Close the top of a small switch capsule and keep its button in. The capsule is buried in a stuffed toy, so nothing may come loose and no sharp edge may press through.

Measure from the capsule's axis and from the cup's rim. The cup has a recess 21.1 mm across and 1.5 mm deep, and below it a bore of 19 mm, so there is a narrow ledge to sit on. The button's body is 15.6 mm across and slides 1.7 mm through your part. Its flange, 18.6 mm across with one flat 0.7 mm deep, rests against your underside, pushed by the switch's spring with no more than 2.5 N. Nothing may stand above the rim. The capsule is never opened again. Each toy has three, which makes 90,000 a year.

With a ledge only about 1 mm wide there is no room for screws or clips, and the capsule stays shut for life. So this is a plain ABS ring, injection moulded and welded to the ledge.

It is 20.8 mm across, with 0.15 mm of play on each side in the recess, and 1.5 mm thick, so it ends level with the rim. The hole is 16 mm. That gives the button about 0.2 mm on each side, enough to slide without much tilt, while its flange still overlaps the ring by 1.3 mm, or 0.6 mm at the flange's flat.

Both upper edges have a 0.3 mm chamfer, because stuffing and cloth lie on them. The outer one runs on along the gate's flat: a chamfer round the circle alone would leave about 5.6 mm of edge square there.

The ring's outside has one flat, 0.7 mm deep, where the mould is gated. A gate scar on the full circle could stop the ring from dropping into its recess; on the flat it stands clear of the cup. The ring has no undercut, so all of it lies in one half of the mould.

The part in CadQuery (millimetres):

```python
"""Capsule bezel, with its underside at z = 0 and the cup's rim at z = 1.5. As welded: the ridge that melts away in the weld is left off"""

import cadquery as cq

THIN = 1.5
GATE_FLAT = 0.7
BEZEL_R = 10.4
BUTTON_R = 7.8
FAR = 400

# the gate's scar stands clear of the cup
gate = cq.Workplane("XY", origin=(BEZEL_R - GATE_FLAT, 0, 0)).box(FAR, FAR, FAR, centered=(False, True, True))

result = (
    cq.Workplane("XY")
    .circle(BEZEL_R)
    .circle(BUTTON_R + 0.2)
    .extrude(THIN)
    .cut(gate)
    .faces(">Z")
    .edges()
    .chamfer(0.3)  # after the flat, so that its edge is chamfered too
)
```
